Water must not creep under a motor's power plug, which is to reach IP65. The plug's hood has a recess in its underside, 10.4 × 17.4 mm with 5 mm corners and 0.8 mm deep, centred on a socket of 7.8 × 14.8 mm that stands up through it. Four M2 screws, at ±5.5 and ±8.1 mm from the same centre, pull the hood flat on to the motor. The seal must stay in the hood when the plug is taken off and held upside down. It meets oil mist and a warm motor; 100,000 are needed a year.

With four M2 screws the closing force is small, so I choose a round cord: it touches along a line and seals with little pressure. The cord is 1 mm thick, and the 0.8 mm recess squeezes it by 20 %. Between recess and socket there is room for the rubber to spread.

An ordinary O-ring would have to be stretched round the corners and would try to spring out. I mould the ring to its oblong shape instead, in NBR because of the oil. Its outside is 10.6 × 17.6 mm, 0.1 mm too large on every side, so it grips the recess without glue. Once pressed in, it stays 0.3 mm clear of the socket and isn't dragged when the plug goes on. A two-plate mould, parted through the middle of the cord, is all it needs.

The part in build123d (millimetres):

```python
"""Power gasket. A round cord, moulded to the shape of the socket."""

from build123d import *

GASKET_T = 1
POCKET = (8.2, 15.2)
POCKET_R = 3.9
SOCKET_PLAY = 0.2


def rounded(width, height, radius, inset=0):
    with BuildSketch() as outline:
        RectangleRounded(width - 2 * inset, height - 2 * inset, radius - inset)
    return outline.sketch


def pocket_outline(inset):
    return rounded(*POCKET, POCKET_R, inset)


outline = pocket_outline(-SOCKET_PLAY - GASKET_T / 2)
cord = GASKET_T

path = outline.wire()
with BuildPart() as cord_part:
    with BuildSketch(Plane(path @ 0, z_dir=path % 0)):
        Circle(cord / 2)
    sweep(path=path)

result = cord_part.part
```
